Please design the foot and bumper for a quadcopter's arm end; the craft lands on four of them. Origin on the ground, below the motor's axis, x outward along the arm.

The arm lies from z = 5 to 10. Its stem is 9.5 mm wide; the end swells to 22.8 mm between x = −8 and 4.5, then tapers to a blunt tip at x = 20.3. The motor, 23 mm across, stands on top at z = 10, and its leads run back along the arm.

Four M3 screws come up from below on a 16 mm circle, at 45 degrees to the arm. Heads are 5.7 mm wide and 1.7 mm high. All four must tighten on metal. Two steel sleeves, 4.5 mm outside and 2 mm long, are available for one diagonal. Keep 8 mm open on the axis.

Worst landing: 80 N on one foot, on grass or grit. 2,000 a year.

It should give and spring back, so it is TPU, and 2,000 a year carries a mould.

The shape is a tray that wraps the arm's end with 0.15 mm of play and a 2 mm wall, up to z = 10.5. It is open at the back for the stem and leads. That end leans 4 degrees, because the mould's halves shut on each other there, and the walls have 1 degree of draft.

Underneath, a flat skid 18 mm long slopes up to the tip. It has about 300 mm² on the ground, so 80 N presses with under 0.3 MPa.

All heads sit in 6 mm pockets, clear of the ground. On one diagonal the pockets go right through and the screws bear on the arm. On the other, 4.5 mm holes take the sleeves; the floor there is 2.2 mm thick against 2 mm of sleeve, so it is squeezed 0.2 mm and held while the screw tightens on steel.

CAD program (CadQuery, mm):

```python
"""Arm guard. A tray round the motor pad, open toward the arm."""

import math
import cadquery as cq

Z_ARM = 5
CORNERS = [(-1, -1), (-1, 1), (1, -1), (1, 1)]  # two toward the stem, two toward the tip
ARM_W = 9.5
ARM_PAD = [(-19, ARM_W / 2, 12), (-8, 11.4, 5), (4.5, 11.4, 6), (17.5, 5.3, 3), (20.3, 1.4, 1.5)]  # half, about the motor
SHAFT_HOLE_D = 8  # room for the shaft's end screw
MOTOR_PCD = 16  # standard four M3 on a 16 circle
DRAFT = 1
GUARD_H, GUARD_WALL, GUARD_PLAY, GUARD_BACK = 10.5, 2, 0.15, -13
SHUT_OFF = 4  # the guard's open end leans by this angle, since the mould's halves shut on each other there
SKID_H, SKID_HALF, SKID_TIP = 3, 9, 23  # the craft stands on the guards' skids
HEAD_ROOM_D = 6  # the motor screws' heads lie sunk in the skid
SPACER_D, GUARD_SQUEEZE = 4.5, 0.2  # the guard's screws tighten on steel spacers, and squeeze its floor by so much


def outline(corners, plane="XY"):
    """A closed wire through corners (x, y) or (x, y, radius), the first of them sharp."""
    path = cq.Workplane(plane).moveTo(*corners[0][:2])
    for before, corner, after in zip(corners, corners[1:], corners[2:] + corners[:1]):
        if len(corner) == 2:
            path = path.lineTo(*corner)
            continue
        at, r = cq.Vector(*corner[:2]), corner[2]
        a, b = ((cq.Vector(*p[:2]) - at).normalized() for p in (before, after))
        half = a.getAngle(b) / 2
        start, end = at + a * (r / math.tan(half)), at + b * (r / math.tan(half))
        middle = at + (a + b).normalized() * (r * (1 / math.sin(half) - 1))
        path = path.lineTo(start.x, start.y).threePointArc((middle.x, middle.y), (end.x, end.y))
    return path.close()


def whole(half):
    return [(c[0], -c[1], *c[2:]) for c in half] + half[::-1]


def square(x, y, centre=0):
    return [(centre + sx * x, sy * y) for sx, sy in CORNERS]


MOTOR_HOLES = square(MOTOR_PCD / 8 ** 0.5, MOTOR_PCD / 8 ** 0.5)
SEATED_HOLES, GUARD_HOLES = MOTOR_HOLES[::3], MOTOR_HOLES[1:3]  # one diagonal's screws bear on the arm itself, the other's hold the guard too
GUARD_MOUTH = cq.Plane((GUARD_BACK, 0, Z_ARM), xDir=(0, 1, 0), normal=(1, 0, math.tan(math.radians(SHUT_OFF))))


def guard_wall(out, z):
    """What lies within a distance of the arm's motor pad, from z up to the guard's rim, with draft."""
    pad = outline(whole([(-30, ARM_W / 2)] + ARM_PAD)).val()
    lean = (GUARD_H - z) * math.tan(math.radians(DRAFT))
    low = pad.offset2D(out)[0].translate(cq.Vector(0, 0, z))
    rim = pad.offset2D(out + lean)[0].translate(cq.Vector(0, 0, GUARD_H))
    return cq.Workplane(obj=cq.Solid.makeLoft([low, rim], True))


def guard_skin():
    """The guard's outside, with its skid and the room for the screws' heads."""
    side = [(GUARD_BACK - 1, SKID_H + 0.5), (-SKID_HALF, 0, 0.8), (SKID_HALF, 0, 2), (SKID_TIP, SKID_H), (SKID_TIP, GUARD_H), (GUARD_BACK - 1, GUARD_H)]
    head_room = cq.Workplane().pushPoints(MOTOR_HOLES).circle(HEAD_ROOM_D / 2).extrude(SKID_H - GUARD_SQUEEZE)
    return (
        guard_wall(GUARD_PLAY + GUARD_WALL, 0)
        .intersect(outline(side, "XZ").extrude(20, both=True))
        .intersect(cq.Workplane(GUARD_MOUTH).rect(60, 60).extrude(60))
        .cut(head_room)
    )


holes = (
    cq.Workplane()
    .pushPoints(GUARD_HOLES).circle(SPACER_D / 2)
    .pushPoints(SEATED_HOLES).circle(HEAD_ROOM_D / 2)
    .pushPoints([(0, 0)]).circle(SHAFT_HOLE_D / 2)
    .extrude(GUARD_H)
)

result = guard_skin().cut(guard_wall(GUARD_PLAY, Z_ARM)).cut(holes)
```
